Cemented to the acrylic pane of a boat window, this piece carries it on an M5 hinge pin and must turn two friction washers with it. From the pin's axis, the pane's face lies 7.7 mm down, with two ears 14 to 27 mm either side of the middle, ending 5.5 mm behind the axis, each with a hole 4.2 mm wide and 3 mm deep at 20.5 mm; the glue needs 0.2 mm. Between the ears stands a fixed knuckle that makes a stack 23.4 mm wide with its washers; these reach 7.8 mm from the axis toward the pane's middle, and their hexagon sleeves, 8.1 mm across flats, reach 17.2 mm each way. Beyond them sit 10 mm disc springs and the screw's head on one side, and an 8 mm hexagon nut, 6.2 mm long, on the other. The load is 165 N away from the pane's outer face, in sun and salt; the surrounding bay is 59 mm wide and ends 8 mm behind the axis. Yearly need: 16,000.

ASA takes acrylic cement, expands much as the pane does and stands sun. At this volume it is injection moulded, with side cores for the bores.

The leaf is a fork with a 24 mm gap, so the 23.4 mm stack floats 0.3 mm each way and is not pinched when the pane expands. The hexagon bores, 8.2 mm across flats, let the sleeves slide but not turn. The clamping force thus stays in the metal and cannot make the cheeks creep. One bore widens to 10.4 mm at 16.5 mm from the middle, for springs and head; the other stays hexagonal to 23.5 mm and holds the nut.

From a 13 mm barrel the body slopes down to a 3 mm toe, spreading the load over the pane. It is 54 mm wide, which leaves 2.5 mm a side in the bay. The underside is cored to a 3 mm skin, measured upright, of which the grooves in the top leave 2.2 mm. Two pegs, 3.2 mm long, locate the leaf and set the glue line.

The model, in FreeCAD:

```python
"""Hinge leaf."""

import FreeCAD as App
import Part
from FreeCAD import Vector
from math import cos, radians, sin, tan

DRAFT = 1
EAR_GAP = 28
GLUE = 0.2
PEG_D = 4
PEG_DEPTH = 3
AXIS_H = 7.5
FIT_W, BARREL, TOE_Y, TOE_T, TOE_CORNER, SLOPE, FIT_ROUND = 54, 6.5, -24.5, 3, 6, 35, 1.2
FORK_W, LEAF_ROOT = 24, -8
GROOVE_X, GROOVE_L, GROOVE_W, GROOVE_DEPTH, GROOVE_PITCH = 19, 9, 2, 0.8, 5.4
LEAF_GROOVE_Y = -7
RIB, SKIN, CORE_Y = 2.5, 3, -20  # coring of the undersides
HEX_BORE, HEAD_BORE, HEAD_BORE_X, NUT_BORE_X = 8.2, 10.4, 16.5, 23.5
CHEEK_X, CHEEK_CORE, EAR_X = (FIT_W + FORK_W) / 4, (FIT_W - FORK_W) / 2 - 2 * RIB, (FIT_W + EAR_GAP) / 4


def on_barrel(angle):
    return Vector(-FIT_W, BARREL * cos(radians(angle)), BARREL * sin(radians(angle)))


def prism(points, along):
    """A polygon, extruded."""
    return Part.Face(Part.makePolygon(points + [points[0]])).extrude(along)


def rounded_outline(x, width, start, end, corner, z):
    """A rectangle with round corners, from y = start to y = end."""
    left, right = x - width / 2 + corner, x + width / 2 - corner
    back, front = start + corner, end - corner
    centres = [(right, front), (left, front), (left, back), (right, back)]
    arcs = [
        Part.makeCircle(corner, Vector(cx, cy, z), Vector(0, 0, 1), 90 * i, 90 * i + 90)
        for i, (cx, cy) in enumerate(centres)
    ]
    edges = []
    for i, arc in enumerate(arcs):
        edges.append(Part.makeLine(arcs[i - 1].Vertexes[-1].Point, arc.Vertexes[0].Point))
        edges.append(arc)
    return Part.Wire(edges)


def drafted_block(x, width, start, end, corner, height):
    """A block with round corners that stands on the underside and narrows upwards."""
    inset = height * tan(radians(DRAFT))
    bottom = rounded_outline(x, width, start, end, corner, -AXIS_H)
    top = rounded_outline(x, width - 2 * inset, start + inset, end - inset, corner - inset, height - AXIS_H)
    return Part.makeLoft([bottom, top], True, True)


def wedge_side(drop=0):
    """The leaf's outline along the pin, as a prism wider than the leaf: a barrel that sweeps down to a thin toe."""
    front = on_barrel(DRAFT)
    crest = on_barrel(90 + SLOPE)
    toe = Vector(-FIT_W, TOE_Y, TOE_T - AXIS_H)
    toe_bottom = Vector(-FIT_W, TOE_Y, -AXIS_H)
    front_bottom = Vector(-FIT_W, BARREL + AXIS_H * tan(radians(DRAFT)), -AXIS_H)

    # the sweep leaves the barrel tangentially, so its centre is in line with the barrel's radius
    radial = Vector(0, crest.y, crest.z).normalize()
    chord = toe - crest
    centre = crest + radial * (chord.dot(chord) / (2 * chord.dot(radial)))
    to_middle = ((crest + toe) * 0.5 - centre).normalize()
    middle = centre + to_middle * (crest - centre).Length

    outline = Part.Wire([
        Part.Arc(front, on_barrel((90 + SLOPE + DRAFT) / 2), crest).toShape(),
        Part.Arc(crest, middle, toe).toShape(),
        Part.makeLine(toe, toe_bottom),
        Part.makeLine(toe_bottom, front_bottom),
        Part.makeLine(front_bottom, front),
    ])
    return Part.Face(outline).extrude(Vector(2 * FIT_W, 0, 0)).translated(Vector(0, 0, -drop))


def on_rim(edge):
    """The edges between a wedge's flanks and its top, from the toe round to the front."""
    c = edge.CenterOfMass
    if c.y > BARREL - 1:
        return abs(c.x) > 1 and c.z < 0
    across_top = abs(c.x) < 1 and c.z > 0
    return edge.BoundBox.ZMin > -AXIS_H + 0.5 and not across_top


def wedge(first_groove):
    """The leaf's body before it is forked, cored and bored, with three grooves and a peg a side."""
    plan = drafted_block(0, FIT_W, TOE_Y, TOE_Y + 40, TOE_CORNER, 20)
    body = wedge_side().common(plan)
    body = body.makeFillet(FIT_ROUND, [edge for edge in body.Edges if on_rim(edge)])
    grooves = Part.Compound([
        Part.makeBox(
            GROOVE_L,
            GROOVE_W,
            14,
            Vector(x - GROOVE_L / 2, first_groove - i * GROOVE_PITCH - GROOVE_W / 2, -7),
        )
        for x in (-GROOVE_X, GROOVE_X)
        for i in range(3)
    ]).cut(wedge_side(GROOVE_DEPTH))
    peg_length = GLUE + PEG_DEPTH
    pegs = [
        Part.makeCone(
            PEG_D / 2,
            PEG_D / 2 - peg_length * tan(radians(DRAFT)),
            peg_length,
            Vector(x, 0, -AXIS_H),
            Vector(0, 0, -1),
        )
        for x in (-EAR_X, EAR_X)
    ]
    return body.cut(grooves).multiFuse(pegs)


def coring(*pockets):
    """Pockets (x, width, end y) in a wedge's underside, on both sides of its middle."""
    cores = []
    for x, width, end in pockets:
        for side in (x, -x):
            cores.append(drafted_block(side, width, CORE_Y, end, 1.5, 12))
    return Part.Compound(cores).common(wedge_side(SKIN))


def fork(*root):
    """The room between a wedge's cheeks, as far as the root's outline (y, z), from the top down."""
    lean = tan(radians(DRAFT * 0.6))
    top, bottom = FORK_W / 2 + 12 * lean, FORK_W / 2 - 8 * lean
    between = prism(
        [Vector(x, 20, z) for x, z in [(-bottom, -10), (bottom, -10), (top, 10), (-top, 10)]],
        Vector(0, -40, 0),
    )
    room = prism(
        [Vector(-FORK_W, y, z) for y, z in [(10, -10), (10, 10), *root]],
        Vector(2 * FORK_W, 0, 0),
    )
    return room.common(between)


def hexagon_outline(x, over_flats):
    radius = over_flats / 2 / cos(radians(30))
    points = [Vector(x, radius * cos(radians(60 * i)), radius * sin(radians(60 * i))) for i in range(6)]
    return Part.makePolygon(points + [points[0]])


def cheek_bore(round_from):
    """A hexagon in which a washer's sleeve and the nut slide, and a round mouth."""
    widen = tan(radians(DRAFT / 2))
    start = FORK_W / 2 - 0.2
    hexagon = Part.makeLoft(
        [
            hexagon_outline(start, HEX_BORE),
            hexagon_outline(start + FIT_W / 3, HEX_BORE + 2 * FIT_W / 3 * widen),
        ],
        True,
        True,
    )
    mouth = Part.makeCone(
        HEAD_BORE / 2,
        HEAD_BORE / 2 + FIT_W * widen,
        FIT_W,
        Vector(round_from, 0, 0),
        Vector(1, 0, 0),
    )
    return hexagon.fuse(mouth)


# Screw, disc springs and nut squeeze the washers on the knuckle through their sleeves; the cheeks only turn them.
# With the trim that forms the bay off, a key reaches the screw and it draws out, on boat walls up to 17 mm thick;
# on thicker ones the ring that clamps the window to the wall comes off too.
leaf = wedge(LEAF_GROOVE_Y)
leaf = leaf.cut(fork((LEAF_ROOT - 0.2, 10), (LEAF_ROOT + 0.1, -10)))
leaf = leaf.cut(
    coring((CHEEK_X, CHEEK_CORE, -BARREL), (FORK_W / 4 + RIB / 4, FORK_W / 2 - RIB / 2, LEAF_ROOT - RIB))
)
leaf = leaf.cut(cheek_bore(HEAD_BORE_X))
leaf = leaf.cut(cheek_bore(NUT_BORE_X).rotated(Vector(0, 0, 0), Vector(0, 1, 0), 180))

result = leaf
Part.show(result)
```
